This is the longest section of the dry hull of an uncrewed submarine that dives to 100 m in sea water. A collar closes each end, and two carrying rails stand on top.

- Length 490 mm between the collars' shoulders; outside diameter 280 mm, flush with both neighbours.
- Each collar enters 35 mm: diameter 269.44 for the first 12 mm, then 267.84. Two O-rings of 3.53 mm cord lie in grooves of 262.4 root diameter, centred 19.4 and 27.4 mm from the tube's end.
- The collars have M5 threads 8 mm from each end, every 30° from the top, for countersunk screws. The lowest screw at each end also joins the tube to the hull's zinc anodes, and needs bare metal under its head.
- At 25° to each side of the top, bolts with 8 mm shoulders pass out through the wall to the rails, 71, 204 and 266 mm from the forward end. An 8 × 2 O-ring must seal each one under the rail's pad.
- Outside pressure 1.0 MPa; a 980 N snatch on one rail.
- 12 a year.

Pressure asks little of the wall. At 7 mm it carries 1.0 × 140 / 7 = 20 MPa, and 6061-T6 yields at 240. The ends decide the thickness. Each mouth is opened to 269.6 mm, so the O-rings, which stand at 269.46 on their collar, pass the screw holes untouched. That leaves 5.2 mm of wall, of which an M5 countersink takes 3.05.

Behind the mouth a 15° taper leads down to a 268 mm seat, which squeezes the cords by 21%. Between the seats the bore is 266 mm.

The tube is turned at both ends, because seats and shoulders must run true to each other, then drilled, hard anodised against salt water and painted. The lowest countersink at each end is masked from both coats, because either would cut the tube off from the anodes.

The rail bolts pass through 8.2 mm holes. Each has a reamed gland outside, 11 mm wide and 3 deep. Round an 8 mm shoulder this leaves 1.5 mm for a 2 mm cord, a squeeze of 25%, and 4 mm of wall stays underneath.

CAD program (CadQuery, mm):

```python
"""Fore tube."""

import cadquery as cq

CLEAR = {5: 5.5}
SUNK_HEAD = {5: 11.2}  # ISO 10642
SUNK = 0.2  # countersunk heads lie this far under the skin
SIDES = (1, -1)  # port, starboard


def radial(tool, x, angle, r):
    """Puts a tool on a round skin; its z points outward."""
    return tool.translate((x, 0, r)).rotate((0, 0, 0), (1, 0, 0), angle)


def both(*angles):
    return [side * angle for angle in angles for side in SIDES]


def countersunk(m, depth):
    """The cutter for a countersunk screw, with its mouth at z = 0."""
    r, sink = CLEAR[m] / 2, SUNK_HEAD[m] / 2 + SUNK
    return (
        cq.Workplane("XZ")
        .polyline([(0, 1), (sink + 1, 1), (r, r - sink), (r, -depth), (0, -depth)])
        .close()
        .revolve(360, (0, 0), (0, 1))
    )


HULL_START = 352
RING_X = (852, 1060)
HULL_R = 140
TUBE_BORE_R = 133
SEAT_R = 134
MOUTH_R, STEP_X = 134.8, 12  # a wider mouth lets the seals pass the screw holes untouched
COLLAR_LENGTH = 35
LAND = 20
COLLAR_SCREW_X, COLLAR_ANGLES = 8, range(0, 360, 30)  # through the tube's wall, outboard of the seals; the collars' threads are blind
TUBE_LENGTH = RING_X[0] - LAND / 2 - HULL_START
TUBE_SEAT = [(0, MOUTH_R + 0.4), (1.5, MOUTH_R), (STEP_X + 0.5, MOUTH_R), (STEP_X + 3.5, SEAT_R), (COLLAR_LENGTH + 2, SEAT_R), (COLLAR_LENGTH + 4, TUBE_BORE_R)]
TUBE_RIM = [(0, HULL_R - 0.8), (0.8, HULL_R)]

RAIL_X = 412
RAIL_ANGLE = 25
RAIL_SCREW_X = (11, 144, 206)
RAIL_HOLE = 8.2
RAIL_GLAND = (11, 3)

end = [*TUBE_SEAT[::-1], *TUBE_RIM]
tube = (
    cq.Workplane("XY")
    .polyline([*end, *((TUBE_LENGTH - x, r) for x, r in end[::-1])])
    .close()
    .revolve(360, (0, 0), (1, 0))
)

screw = countersunk(5, 8)
for x in (COLLAR_SCREW_X, TUBE_LENGTH - COLLAR_SCREW_X):
    for a in COLLAR_ANGLES:
        tube = tube.cut(radial(screw, x, a, HULL_R))

port = (
    cq.Workplane("XY", origin=(0, 0, 1))
    .circle(RAIL_GLAND[0] / 2)
    .extrude(-RAIL_GLAND[1] - 1)
    .circle(RAIL_HOLE / 2)
    .extrude(-9)
)
for a in both(RAIL_ANGLE):
    for x in RAIL_SCREW_X:
        tube = tube.cut(radial(port, RAIL_X - HULL_START + x, a, HULL_R))

result = tube
```
